Under each arm of a motion platform's deck hangs a mount for two legs, held by two M10 bolts that come up through the deck's 6 mm bottom plate; this part gives those bolts their thread inside the closed deck. The bolts stand 24 mm apart on the arm's centre line, reach 11 mm above the bottom plate, are tightened to about 25 kN each, and together take up to 20 kN when the legs pull down in an overrun. Measured from the midpoint between the bolts, an upright wall stands 26 mm away on the outer side and another 36 mm away on the inner side, with 38 mm of height free; 90 are needed a year.

The thread can't be reached once the deck is closed, so it must be fixed inside and strong enough never to strip. Cut in the 6 mm plate alone, with thread roots that fill about 7/8 of the length, it would see 25,000 / (0.875 x π x 10 x 6) = 152 MPa of shear from tightening, past the 136 MPa where mild steel yields. With the full 11 mm of bolt engaged this drops to 83 MPa, and the legs' 10 kN a bolt adds 33 MPa at most, 116 MPa in all.

So I make a 12 mm plate of S235, which the bolts don't quite pass. It is laser cut, tapped M10 twice and welded to the bottom plate. At 48 mm along the arm it stops 2 mm short of the outer wall; across the arm it is 50 mm. That leaves 12 mm of plate beyond each bolt's centre line towards the walls and room for a weld along the inner edge and both sides. The outer edge stays unwelded, as a fillet there would foul the wall; the bolts pull the pad onto the bottom plate, so the weld only has to keep it in place and stop it turning.

The part in FreeCAD (millimetres):

```python
"""Deck pad."""

import FreeCAD as App
import Part
from FreeCAD import Vector

PLATE = 6
CHEEK = 12
MOUNT_BOLT_PITCH = 24
DECK_PAD = (50, 48)
DECK_PAD_HOLES = [(0, j * MOUNT_BOLT_PITCH / 2) for j in (-1, 1)]


def bore(shape, d, x, y, z0, z1):
    return shape.cut(Part.makeCylinder(d / 2, z1 - z0, Vector(x, y, z0)))


size = DECK_PAD
holes = DECK_PAD_HOLES

part = Part.makeBox(size[0], size[1], CHEEK, Vector(-size[0] / 2, -size[1] / 2, 0))
corners = [e for e in part.Edges if e.BoundBox.ZLength > CHEEK / 2]
part = part.makeFillet(PLATE, corners)
for x, y in holes:
    part = bore(part, 10, x, y, 0, CHEEK)

result = part
Part.show(result)
```
